- Holds the side of a floor scrubber's sheet skirt to its frame; 800 a year.
- Datum: the axis of one M5 × 8 button-head screw, put in from outside.
- The skirt is 1.9 mm thick. Its inner face stands 0.1 mm outside the edge of the frame's steel top plate.
- That plate's underside lies 11.2 mm above the screw. Nothing can be reached behind the skirt once it is on.
- Load: a kick or a trolley, 500 N square to the skirt at the screw.
- Wet floor, detergent.

With no access from behind, a loose nut is out, and the thread has to be in the tab. The tab hangs from the top plate, welded along its upper edge, with its face against the skirt.

S235 welds to the frame and is coated with it. Thickness follows the screw: 8 mm less 1.9 mm of skirt leaves 6.1 mm, so a 6.35 mm plate uses all the thread and the tip stays inside. A kick bends the tab at its weld with 500 × 11.2 = 5.6 N m. At 30 mm wide that is 28 MPa.

Below the screw it runs on for 9 mm, which leaves 6.5 mm of steel under the thread, and its two free corners are R 5. Laser cutting and one tapped hole complete it; there is no bend.

CAD program (OpenSCAD, mm):

```openscad
// Skirt tab, drawn lying flat. The origin is on the screw's axis, at the skirt's inner face; x points up to the top plate, z inward.

$fn = 96;
eps = 0.01;

PLATE = 4.76;
THICK = 6.35;

CHASSIS_Z = 277;
UNDER_Z = CHASSIS_Z - PLATE;
SKIRT_BOLT_Z = 261;

reach = UNDER_Z - SKIRT_BOLT_Z;
hole = 5;
tip = 9;
width = 30;
corner = 5;

module outline() {
    hull() {
        for (s = [-1, 1])
            translate([corner - tip, s * (width / 2 - corner)])
                circle(r = corner);
        translate([0, -width / 2])
            square([reach, width]);
    }
}

difference() {
    linear_extrude(height = THICK)
        outline();
    translate([0, 0, -eps])
        cylinder(d = hole, h = THICK + 2 * eps);
}
```
